The lower eye of a suspension strut rocks on a steel pin between two lever plates. A bearing is needed that also keeps the eye in the middle.

- Datum: the eye's mid-plane, square to the pin.
- Eye: 20 mm bore, 20 mm wide.
- Pin: 15.95 mm, held in both levers, in 16.2 mm holes.
- The levers' inner faces lie 37 mm to each side of the datum.
- At the front struts, the arm's two plates stand between the levers, from 29 to 37 mm to each side of the datum. Their edge passes 10.16 mm from the axis of the levers' holes, on the side to which the strut pushes.
- Load: up to 7.5 kN across the pin, at full bump.
- The joint rocks through less than 30°, slowly, and never turns right round.
- Water, grit and heat; greased at assembly only.
- 48 a year.

Slow rocking under load, with little grease, calls for plain bronze. Even if only the 20 mm inside the eye carries, the pressure is 7500/(16 × 20) = 23 MPa, which phosphor bronze bears.

The eye is far narrower than the 74 mm between the levers and would wander along the pin. So the bush runs nearly the full width, 73.6 mm, with 0.2 mm of play at each end. It needs no separate spacers.

Outside it is 20.09 mm, a press fit in the eye. Pressing closes the bore by about as much, so I turn it to 16.1 mm, and the pin still slides in. The wall is 2 mm. Small chamfers guide the bush into the eye, at its steps, and the pin into the bush, at its ends. Turning from bar and reaming make it.

At 20.09 mm all along, the bush would rub on the front arms' plates. A radius of 10.05 mm leaves 0.1 mm to their edge, but under load the bush moves 0.15 mm that way: 0.125 mm in the levers' holes and 0.03 mm on the pin. So both ends are turned down to 19 mm over their last 10 mm, with a chamfer at each step. The steps lie 26.8 mm from the datum, and the plates begin at 29 mm. That leaves 0.5 mm under load, and a wall of 1.45 mm there.

CAD program (CadQuery, mm):

```python
"""Lower damper bush."""

import cadquery as cq

ARM_IN = 29
ARM_T = 8
EYE_D = 16
EYE_BORE = 20
BUSH_END = (19, 10)  # diameter and length of each turned-down end


def make_lower_damper_bush():
    """Its ends are turned down to clear the front arm's plates."""
    end, seat, (d, long) = ARM_IN + ARM_T - 0.2, EYE_BORE / 2 + 0.045, BUSH_END
    bush = (
        cq.Workplane("XY")
        .cylinder(2 * (end - long), seat)
        .edges("<Z or >Z")
        .chamfer(0.4)
        .union(cq.Workplane("XY").cylinder(2 * end, d / 2))
        .faces(">Z")
        .workplane(origin=(0, 0, end))
        .hole(EYE_D + 0.1)
        .edges("<Z or >Z")
        .chamfer(0.3)
    )
    return bush


result = make_lower_damper_bush()
```
